A floor track for wheeled carriages needs a base under its running rail. The rail is a 35 x 35 x 4 angle, corner up, 4200 long, whose legs spread 25 mm either side of the centreline. Measured from one end, switch flags 6 thick may stand 47 mm off the centreline, on either side, between 1050 and 1200 and between 1385 and 1795; buffer stops 90 wide stand across the base at 350 to 370 or 1995 to 2015. A wheel brings up to 1.2 kN. The base lies on a concrete floor in a paint shop, where fitters set M12 anchors with 24 mm washers. We need 32 a year.

The base spreads wheel load on the floor and gives rail, flags and stops something to be welded to. Mild steel flat bar, 100 x 8, does this with a saw cut and four drilled holes.

The width follows from what stands on it. The angle reaches 25 mm from the centreline and the flags' outer faces lie at 50, so the bar is 100 wide. The anchors sit at 38, where a 24 mm washer just clears the angle, if no weld bead lies there, and ends at the bar's edge.

Washer and flag would collide there, so the holes lie at 150, 1250, 2950 and 4050 along the bar, clear of every flag and stop. They alternate from side to side, which holds both edges down with four anchors. At 13.5 mm they leave an M12 anchor some play for lining up. The bar is 4200 long like its rail and weighs 26 kg.

The model, in FreeCAD:

```python
"""Rail flat."""

import FreeCAD as App
import Part
from FreeCAD import Vector

CLEARANCE = {4: 4.5, 5: 5.5, 6: 6.6, 8: 9, 10: 11, 12: 13.5, 16: 17.5, 20: 22}  # holes for screws, ISO 273
ANCHOR = CLEARANCE[12]  # for M12 floor anchors, which are set on site
RAIL_LENGTH = 4200
RAIL_W = 100
RAIL_T = 8
RAIL_ANCHORS = [(38 * (-1) ** k, y) for k, y in enumerate((150, 1250, 2950, 4050))]  # clear of the flags


def make_rail_flat():
    flat = Part.makeBox(RAIL_W, RAIL_LENGTH, RAIL_T, Vector(-RAIL_W / 2, 0, 0))
    holes = [Part.makeCylinder(ANCHOR / 2, RAIL_T, Vector(x, y, 0)) for x, y in RAIL_ANCHORS]
    return flat.cut(holes)


result = make_rail_flat()
Part.show(result)
```
